Design the link between a robot's shoulder and elbow. Datum: shoulder axis at its reducer's face; z towards the elbow, x forward, y towards the robot's middle.

- Shoulder: spigot 70 x 5 mm, twelve M12 threads on 120. Within 120 mm of this axis, nothing may pass y 0.
- Elbow, z 790: face at y 48, spigot 50 x 5 mm, eight M10 threads on 80.
- Both reducers push out old grease at the spigot.
- Two 28 kN crash dampers, 30 mm across, strike round surfaces at z 197: 46 mm diameter at x 30, damper centred on y 43; 48 mm at x −23, centred on y 62.
- A 24 mm stop pin with an M10 tail stands at z 686, gripped from y −5 to 25, and bends at 760 N m.
- A 26 mm cable bundle runs inside, clamped twice.

A crash about the base twists the link with 5.3 kN m. Coolant mist, 200 a year.

Twist decides the section. The shank is a closed box, 138 x 124 mm with walls of about 7 mm. At 5.3 kN m the shear is 5.3 kN m / (2 × 15,200 mm² × 7 mm) = 25 MPa. Left open along one side for the cables, the same walls would see over 600 MPa and fail. So the cables are reached through two windows of only 64 x 90 mm, one over each clamp.

The crash points call for ductile iron. The arm is sand cast on its side round one core, and both hubs are machined in one set-up, which keeps the two axes parallel.

A well behind each hub lets the reducer's screws in from outside. Each spigot bore is deeper than its spigot, and the grease that gathers there leaves by a plug in the well. Two bosses on the inner side meet the dampers. A thick boss with a cross rib holds the stop pin, and its floor is tapped for the tail.

CAD program (CadQuery, mm):

```python
"""Lower arm. Here y 0 is the robot's middle plane; the brief's y 0, the face of the shoulder's reducer, lies at y -141. x and z are the brief's."""

import math
import cadquery as cq

PITCH = {5: 0.8, 6: 1, 8: 1.25, 10: 1.5, 12: 1.75, 16: 2}
CLEARANCE = {10: 11, 12: 13.5}
COUNTERBORE = {10: 18, 12: 20}


def polar(r, angle, at=(0, 0)):
    return at[0] + r * math.cos(math.radians(angle)), at[1] + r * math.sin(math.radians(angle))


def ring(d, count, first=0, at=(0, 0)):
    return [polar(d / 2, first + k * 360 / count, at) for k in range(count)]


def grid(us, vs):
    return [(u, v) for u in us for v in vs]


def both(size):
    return -size, size


class Screws:
    """A pattern of screws: the holes in both pieces and the screws' places all come from it."""

    def __init__(self, size, face, level, spots, grip, sunk=0, through=0):
        self.size = size
        self.face = face  # the way the heads look
        self.level = level  # where the heads bear
        self.spots = spots
        self.grip = grip  # from there to the tapped piece
        self.sunk = sunk  # depth of the counterbore
        self.through = through  # thickness of a piece that is tapped right through

    @property
    def d(self):
        return int(self.size.split("M")[1].split("x")[0])

    @property
    def length(self):
        return int(self.size.split("x")[1])

    @property
    def thread(self):
        return self.through or self.length - self.grip + math.ceil(1.6 * PITCH[self.d])

    @property
    def out(self):
        return 1 if self.face[0] == "+" else -1


LOWER_ARM = 790
CLAMP_BOSS = 24
LUG_T = 1
TOOTHED_WASHER = (6.4, 11, 0.7)
EARTH_GRIP = LUG_T + TOOTHED_WASHER[2]
CARRIER_PROUD = 3
SPIGOT_H = 5
O_SEAT = (5.4, 1.5)
SHOULDER_Y = (-118, -10)
J2_FLANGE, J2_SPIGOT, J3_SPIGOT = 20, 70, 50
J3_STOP_R = 104
PIN_D = 24
PIN_BOSS = 48
PIN_RIB = 12
J3_STOP = Screws("ISO4762 M10x12", "+y", -146, [(0, LOWER_ARM - J3_STOP_R)], 0, 0, 14)  # the pin's tail, in the floor of its socket
ARM_HUB_R, ARM_TOP_R, ARM_HALF, ARM_KNEES = 115, 81, 69, (226, 660)
ARM_J2_Y = SHOULDER_Y[0] - J2_FLANGE - CARRIER_PROUD
ARM_INNER_Y, ARM_OUTER_Y, ARM_J3_Y, ARM_STEP_R, ARM_STEP_Z = -116, -240, -93, 128, 100
ARM_BACK = [(-226, -130), (-226, 115, 200), (ARM_OUTER_Y, 226, 200), (ARM_OUTER_Y, 678, 40), (-160, 772, 40), (-160, 890)]
ARM_DRAFT, ARM_EDGE = 2, 14
ARM_WALL, ARM_WELLS = 7, ((84, -165), (56, -115))  # the wells' radius and floor
ARM_WINDOWS, ARM_WINDOW = (335, 555), (64, 90)  # one over each clamp; they are short, so that the shank stays a closed box against J1's twist
STOP_Z, STOP_BOSS, STOP_STUDS = 197, (102, 56, -96), ((30, 46, -88), (-23, 48, -68))
STOP_HOLES = [*(Screws("ISO4762 M16x16", "+y", y, [(x, STOP_Z)], 0) for x, _, y in STOP_STUDS), Screws("ISO4762 M6x10", "+y", STOP_BOSS[2], [(7, STOP_Z - 18)], 0)]
J2_ARM_SCREWS = Screws("ISO4762 M12x40", "-y", ARM_WELLS[0][1] + 2, ring(120, 12, 15), 22, 2)
J3_ARM_SCREWS = Screws("ISO4762 M10x35", "-y", ARM_WELLS[1][1] + 2, ring(80, 8, 22.5, (0, LOWER_ARM)), 20, 2)
ARM_CLAMPS = Screws("ISO4762 M8x10", "-y", ARM_INNER_Y - 20, [(0, z) for z in ARM_WINDOWS], 0)
GREASE_RECESS = SPIGOT_H + 4
ARM_OUTLETS = [Screws("ISO4026 M8x8", "-y", floor, [at], 0, 0, y - GREASE_RECESS - floor)
               for (_, floor), y, at in zip(ARM_WELLS, (ARM_J2_Y, ARM_J3_Y), ((-22, 4), (0, LOWER_ARM + 14)))]
ARM_EARTH = Screws("ISO4762 M6x10", "-y", ARM_WELLS[0][1] - EARTH_GRIP, [(-22, -30)], EARTH_GRIP)
LID_T = 2
ARM_LID_SCREWS = Screws("ISO7380 M5x10", "-y", ARM_OUTER_Y - LID_T, grid(both(40), (250, 445, 640)), LID_T, 0, ARM_WALL)
HUB_LID_SCREWS = Screws("ISO7380 M5x10", "-y", ARM_BACK[0][0] - LID_T, ring(184, 4, 45), LID_T)
MARK_D = 5
MARK_DEPTH = 7


def across(y):
    """A workplane across y, with x and z as its coordinates; it looks toward -y."""
    return cq.Workplane("XZ", origin=(0, y, 0))


def corner(before, at, after, r):
    """The start, middle and end of the arc that rounds a corner."""
    p = cq.Vector(at[0], at[1], 0)
    u, v = ((cq.Vector(q[0], q[1], 0) - p).normalized() for q in (before, after))
    half = u.getAngle(v) / 2
    reach = r / math.tan(half)
    middle = p + (u + v).normalized() * (r / math.sin(half) - r)
    return [(q.x, q.y) for q in (p + u * reach, middle, p + v * reach)]


def outline(workplane, points, r=0):
    """A polygon; a point's third number, or else r, rounds its corner."""
    corners = []
    for k, p in enumerate(points):
        radius = p[2] if len(p) > 2 else r
        corners.append(corner(points[k - 1], p, points[(k + 1) % len(points)], radius) if radius else [p[:2]])
    sketch = workplane.moveTo(*corners[0][-1])
    for c in corners[1:] + corners[:1]:
        sketch = sketch.lineTo(*c[0])
        if len(c) > 1:
            sketch = sketch.threePointArc(c[1], c[2])
    return sketch.close()


def turned(y, profile, at=(0, 0)):
    """Revolves a profile of (diameter, level above y) about an axis along y."""
    return (
        cq.Workplane("XY", origin=(at[0], y, at[1]))
        .polyline([(d / 2, level) for d, level in profile])
        .close()
        .revolve(360, (0, 0, 0), (0, 1, 0))
    )


def boss(d, start, end, taper, at=(0, 0)):
    """A round boss with a draft."""
    h = end - start
    return turned(start, [(0, 0), (d, 0), (d - 2 * h * math.tan(math.radians(taper)), h), (0, h)], at)


def drill(d, start, end, spots):
    return across(start).pushPoints(spots).circle(d / 2).extrude(start - end)


def clearance(body, screws):
    bottom = screws.level - screws.out * screws.grip
    body = body.cut(drill(CLEARANCE[screws.d], screws.level, bottom, screws.spots))
    top = screws.level + screws.out * (screws.sunk + 1)
    return body.cut(drill(COUNTERBORE[screws.d], top, screws.level, screws.spots))


def tapped(body, screws):
    mouth = screws.level - screws.out * screws.grip
    return body.cut(drill(screws.d, mouth, mouth - screws.out * screws.thread, screws.spots))


def arm_outline(y, inset=0, draft=0):
    """Two hubs, each joined by tangents to the straight shank; draft moves the whole outline inward."""
    half, big, small = ARM_HALF - inset, ARM_HUB_R - inset, ARM_TOP_R - inset

    def tangent(knee, centre, r):
        reach = math.hypot(half, knee - centre)
        angle = math.atan2(knee - centre, half) - math.copysign(math.acos(r / reach), knee - centre)
        z = centre + (r - draft - (half - draft) * math.cos(angle)) / math.sin(angle)
        return polar(r - draft, math.degrees(angle), (0, centre)), (half - draft, z)

    a, low = tangent(ARM_KNEES[0], 0, big)
    b, high = tangent(ARM_KNEES[1], LOWER_ARM, small)
    right = [a, *corner(a, low, high, 150 + draft), *corner(low, high, b, 150 + draft), b]
    left = [(-x, z) for x, z in reversed(right)]
    sketch = across(y).moveTo(*a)
    for side, top, end in ((right, LOWER_ARM + small - draft, left[0]), (left, draft - big, a)):
        sketch = (
            sketch.lineTo(*side[1]).threePointArc(side[2], side[3])
            .lineTo(*side[4]).threePointArc(side[5], side[6])
            .lineTo(*side[7]).threePointArc((0, top), end)
        )
    return sketch.close()


def arm_block(start, end):
    """The arm's outline with its draft."""
    draft = abs(end - start) * math.tan(math.radians(ARM_DRAFT))
    return cq.Workplane(obj=cq.Solid.makeLoft([arm_outline(start).val(), arm_outline(end, draft=draft).val()], True))


def arm_skin():
    parting = ARM_J2_Y
    back = outline(cq.Workplane("YZ"), [*ARM_BACK, (0, ARM_BACK[-1][1]), (0, ARM_BACK[0][1])]).extrude(2 * ARM_HUB_R, both=True)
    outer = (
        arm_block(parting, ARM_OUTER_Y - 5)
        .intersect(back)
        .edges()
        .filter(lambda e: e.BoundingBox().ymax < parting - 1 and not (e.geomType() == "LINE" and abs(e.tangentAt(0).x) > 0.999))
        .fillet(ARM_EDGE)
    )

    rise = ARM_INNER_Y + 1 - parting
    step = (
        cq.Workplane("YZ")
        .polyline([(parting, -2 * ARM_HUB_R), (parting, ARM_STEP_Z),
                   (parting + rise, ARM_STEP_Z + rise * math.tan(math.radians(3))), (parting + rise, -2 * ARM_HUB_R)])
        .close()
        .extrude(2 * ARM_HUB_R, both=True)
    )
    w, h, top = STOP_BOSS
    rise = top - (ARM_INNER_Y - 1)
    narrow = 2 * rise * math.tan(math.radians(4))
    stop = (
        across(ARM_INNER_Y - 1)
        .center(1, STOP_Z)
        .slot2D(w, h)
        .workplane(offset=-rise)
        .slot2D(w - narrow, h - narrow)
        .loft(ruled=True)
        .faces(">Y").edges().fillet(5)
    )
    skin = (
        arm_block(parting, ARM_INNER_Y)
        .faces(">Y").edges().fillet(ARM_EDGE - 4)
        .cut(turned(parting, [(0, 0), (2 * ARM_STEP_R - 8, 0), (2 * ARM_STEP_R, 30), (0, 30)]))
        .cut(step)
        .union(outer)
        .union(boss(2 * ARM_TOP_R - 22, ARM_INNER_Y - 2, ARM_J3_Y, 8, (0, LOWER_ARM)))
        .union(stop)
        .edges(cq.selectors.BoxSelector((-55, ARM_INNER_Y - 0.1, STOP_Z - 33), (55, ARM_INNER_Y + 0.1, STOP_Z + 33)))
        .fillet(4)
    )
    for x, d, y in STOP_STUDS:
        skin = skin.union(boss(d, ARM_INNER_Y, y, 3, (x, STOP_Z)).faces(">Y").edges().fillet(3))
    return skin


def arm_room():
    """The core: the hollow shank, a well at each hub and two windows."""
    w = ARM_WALL
    side = [(ARM_WELLS[0][1] - 2, 40), (ARM_J2_Y - w - 4, 135), (ARM_INNER_Y - w, 160), (ARM_INNER_Y - w, 760), (-160 + w, 760), (ARM_OUTER_Y + w, 674),
            (ARM_OUTER_Y + w, 226), (ARM_BACK[0][0] + w, 115), (ARM_BACK[0][0] + w, 40)]
    depth = ARM_INNER_Y - ARM_OUTER_Y
    room = (
        arm_outline(ARM_INNER_Y, w + 3)
        .extrude(depth)
        .intersect(outline(cq.Workplane("YZ"), side, 8).extrude(ARM_HUB_R, both=True))
        .cut(across(ARM_INNER_Y).pushPoints([(x, 55) for x in both((ARM_HUB_R + 50) / 2)]).rect(ARM_HUB_R - 50, 110).extrude(depth))
    )
    for (r, floor), z in zip(ARM_WELLS, (0, LOWER_ARM)):
        room = room.union(drill(2 * r, floor, ARM_OUTER_Y - 1, [(0, z)]))
    room = room.union(
        across(ARM_OUTER_Y + w + 1)
        .pushPoints([(0, z) for z in ARM_WINDOWS])
        .slot2D(ARM_WINDOW[1], ARM_WINDOW[0], 90)
        .extrude(w + 2)
    )
    for spot in ARM_CLAMPS.spots:
        room = room.cut(boss(CLAMP_BOSS, ARM_CLAMPS.level, ARM_INNER_Y, -2, spot))
    deep = ARM_INNER_Y - J3_STOP.level
    pin = [(0, -J3_STOP.through), (PIN_D, -J3_STOP.through), (PIN_BOSS, -2), (PIN_BOSS + 2, deep), (0, deep)]
    room = room.cut(turned(J3_STOP.level, pin, J3_STOP.spots[0]))
    narrow, wide = PIN_RIB / 2, PIN_RIB / 2 + deep * math.tan(math.radians(2))
    rib = (
        cq.Workplane("YZ", origin=(0, J3_STOP.level, J3_STOP.spots[0][1]))
        .polyline([(0, -narrow), (deep, -wide), (deep, wide), (0, narrow)])
        .close()
        .extrude(ARM_HUB_R, both=True)
    )
    return room.cut(rib)


arm = arm_skin().cut(arm_room())

for d, y, z in ((J2_SPIGOT, ARM_J2_Y, 0), (J3_SPIGOT, ARM_J3_Y, LOWER_ARM)):
    wide, deep = d + O_SEAT[0], O_SEAT[1]
    arm = arm.cut(turned(y, [(0, -GREASE_RECESS), (d, -GREASE_RECESS), (d, -deep - 0.3), (d + 0.6, -deep), (wide, -deep), (wide, 0), (0, 0)], (0, z)))

socket = J3_STOP.level - ARM_INNER_Y
arm = arm.cut(turned(ARM_INNER_Y, [(0, socket), (PIN_D, socket), (PIN_D, -1), (PIN_D + 2, 0), (0, 0)], J3_STOP.spots[0]))

arm = clearance(arm, J2_ARM_SCREWS)
arm = clearance(arm, J3_ARM_SCREWS)
for screws in (ARM_LID_SCREWS, HUB_LID_SCREWS, ARM_CLAMPS, ARM_EARTH, J3_STOP, *STOP_HOLES, *ARM_OUTLETS):
    arm = tapped(arm, screws)

for x, y, z, way in ((ARM_HUB_R, ARM_J2_Y - 9, 0, 1), (-68, ARM_J3_Y - 9, LOWER_ARM, -1)):
    arm = arm.cut(cq.Workplane("YZ", origin=(x + way, y, z)).circle(MARK_D / 2).extrude(-way * (MARK_DEPTH + 1)))

result = arm
```
